At the very back of a servo motor sits the encoder, in a round well. This part shuts the well against coolant and chips, and comes off whenever an encoder is changed.

Measure from the well's end face, rearward.
- Well: 76 mm bore, about 82 mm outside, with M4 threads at the corners of a 68 mm square. It takes an O-ring of 1.5 mm cord.
- Encoder: 56 mm across, standing 5 mm out of the well. Its leads loop back to 11.6 mm, within a 65 mm circle.
- Nothing may stand more than 30 mm behind the well.

It carries no load beyond knocks and the odd boot. The O-ring will stick after years of heat, and the fitter has only a flat blade. We make 6,000 a year.

The leads' loop sets the depth. A dome 15 mm deep with a 2.5 mm wall leaves 12.5 mm inside, 0.9 mm more than the leads need. At 72 mm outside it clears their circle too.

It is pressure die cast in A380: a thin, even shell with draft, which needs turning only at the joint. A 75.97 mm spigot, 5 mm long, centres it in the well. The O-ring sits in a groove in the spigot, squeezed from 1.5 to 1.15 mm, so the seal doesn't depend on how hard the screws are pulled. The 4 mm flange follows the well's outline, with an ear for each M4 screw.

For the stuck O-ring there are two notches in the joint face, on opposite sides, each about 25 mm long and 1.2 mm deep. They reach in to 39 mm radius. The well's bore, with its chamfer, ends at 38.5 mm, so a blade can't touch the seal.

The model, in CadQuery:

```python
"""Encoder cover. z = 0 is the well's end face, and z points forward into the well, so the dome stands toward -z."""

import cadquery as cq

FLANGE = 130
STOCK = 0.5
LEAD_IN = 0.5
SPIGOT_L = 5
SPIGOT_PLAY = 0.03
GROOVE_W, GROOVE_DEPTH = 2, 1.15
WELL_D = 82
EAR_W, EAR_REACH = 8, 53
WELL_BORE = 76
COVER_T = 4
COVER_SCREWS = 68
DOME_D, DOME_H, DOME_WALL, DOME_R = 72, 15, 2.5, 4
PRY_W, PRY_L, PRY_DEPTH = 2, 28, 1.2  # two notches for a blade, outside the O-ring
CLEARANCE = {2.5: 2.9, 3: 3.4, 4: 4.5, 5: 5.5}


def revolved(points, rounds=None):
    """A half section (r, z) revolved about z; rounds gives a radius by the corner's index."""
    sketch = cq.Sketch().polygon([*points, points[0]])
    for k, radius in (rounds or {}).items():
        corner = cq.selectors.NearestToPointSelector((*points[k], 0))
        sketch = sketch.reset().vertices(corner).fillet(radius)
    return cq.Workplane("XZ").placeSketch(sketch.reset()).revolve(360, (0, 0, 0), (0, 1, 0))


def skin(points):
    """All that lies outside a contour."""
    return revolved([(FLANGE, points[0][1]), *points, (FLANGE, points[-1][1])])


def spigot(d, way):
    """A joint face at z = 0 with its spigot, O-ring groove and lead-in; way is the side on which the spigot stands."""
    r, land = (d - SPIGOT_PLAY) / 2, (SPIGOT_L - GROOVE_W) / 2
    root = d / 2 - GROOVE_DEPTH
    points = [(r, 0), (r, land), (root, land), (root, land + GROOVE_W), (r, land + GROOVE_W), (r, SPIGOT_L - LEAD_IN), (r - LEAD_IN, SPIGOT_L)]
    return [(x, way * z) for x, z in points]


def well_outline():
    return (
        cq.Sketch()
        .circle(WELL_D / 2)
        .rect(2 * EAR_REACH, EAR_W, angle=45)
        .rect(2 * EAR_REACH, EAR_W, angle=-45)
        .clean()
        .reset()
        .vertices()
        .filter(lambda v: v.Center().Length > WELL_D / 2 + 1)
        .fillet(1.5)
        .reset()
        .vertices()
        .filter(lambda v: v.Center().Length < WELL_D / 2 + 1 and abs(v.Center().y) > 1)
        .fillet(2)
        .reset()
    )


COVER_SPIGOT = spigot(WELL_BORE, 1)


def encoder_cover_casting():
    flange = (
        cq.Workplane("XY", origin=(0, 0, STOCK))
        .placeSketch(well_outline())
        .extrude(-COVER_T - STOCK, taper=2.6)
    )
    dome = revolved([(0, SPIGOT_L), (WELL_BORE / 2 + 0.4, SPIGOT_L), (WELL_BORE / 2 + 0.7, 0), (WELL_BORE / 2 + 2, -COVER_T), (DOME_D / 2, -COVER_T),
                     (DOME_D / 2 - 0.6, -DOME_H), (0, -DOME_H)], {4: 1.5, 5: DOME_R})
    inner = DOME_D / 2 - DOME_WALL
    cavity = revolved([(0, SPIGOT_L), (inner + 0.4, SPIGOT_L), (inner - 0.5, DOME_WALL - DOME_H), (0, DOME_WALL - DOME_H)], {2: DOME_R - DOME_WALL})
    return flange.union(dome).cut(cavity)


screw_holes = (
    cq.Workplane("XY")
    .rarray(COVER_SCREWS, COVER_SCREWS, 2, 2)
    .circle(CLEARANCE[4] / 2)
    .extrude(-COVER_T - 1)
)
pry_notches = (
    cq.Workplane("XY")
    .pushPoints([(WELL_D / 2, 0), (-WELL_D / 2, 0)])
    .rect(2 * PRY_W, PRY_L)
    .extrude(-PRY_DEPTH)
)

result = encoder_cover_casting().cut(skin(COVER_SPIGOT)).cut(screw_holes).cut(pry_notches)
```
